A plastic hand knob turns the rear shaft of a stepper motor, so that a machine's axis can be moved with the power off. This is the hub inside the knob, which is moulded round it.

- Datum: the open rim of the knob, z = 0, facing the motor.
- Shaft: 5 mm, with a flat 2 mm from its axis. It reaches z = 7.5.
- The knob's plastic grips the hub from z = 4.5 to 7.5, inside a boss about 14 mm across, and closes over its top at z = 7.5.
- A 3.2 mm hole in the knob's skirt, at z = 2.5, gives a key access to the hub from the side. The skirt's inside radius is 13.5 mm.
- Hand torque: about 0.1 N m. The knob must come off for motor changes.
- 4,500 a year.

The hub has to hold a small thread that is undone from time to time, and it has to be made quickly in thousands. Free-cutting brass bar on a lathe does both.

It is a cylinder 11 mm across and 7.5 mm long, as long as the shaft reaches. The 5 mm bore has a lead-in at the motor end. An M3 thread crosses the wall at z = 2.5, in line with the hole in the skirt; the 3 mm wall gives six turns of thread. The set screw bears on the shaft's flat, so the hub cannot slip round and comes off with one key.

The upper edge has a 0.7 mm radius, which keeps a sharp corner out of the plastic. The band above z = 4.5 is knurled in the same turning, though the shape is drawn plain.

The part in FreeCAD (millimetres):

```python
"""Knob hub."""

import FreeCAD as App
import Part
from FreeCAD import Vector

RIGHT = Vector(1, 0, 0)
LEAD_IN = 0.4
MOTOR_SHAFT_D = 5
KNOB_H = 10
KNOB_WALL = 2.5
HUB_D = 11
HUB_L = KNOB_H - KNOB_WALL
HUB_SCREW_Z = 2.5
KNOB_ROOT = 0.7


def hub_blank():
    blank = Part.makeCylinder(HUB_D / 2, HUB_L)
    rim = [e for e in blank.Edges if e.CenterOfMass.z > HUB_L - 1e-4]
    return blank.makeFillet(KNOB_ROOT, rim)


def make_knob_hub():
    hub = hub_blank().cut(Part.makeCylinder(MOTOR_SHAFT_D / 2, HUB_L))
    mouth = [
        e for e in hub.Edges
        if isinstance(e.Curve, Part.Circle)
        and abs(e.CenterOfMass.z) < 1e-4
        and abs(e.Curve.Radius - MOTOR_SHAFT_D / 2) < 1e-4
    ]
    hub = hub.makeChamfer(LEAD_IN, mouth)
    # the seams face away from the screw hole
    hub = hub.rotated(Vector(0, 0, 0), Vector(0, 0, 1), 180)
    return hub.cut(Part.makeCylinder(3 / 2, HUB_D, Vector(0, 0, HUB_SCREW_Z), RIGHT))


result = make_knob_hub()
Part.show(result)
```
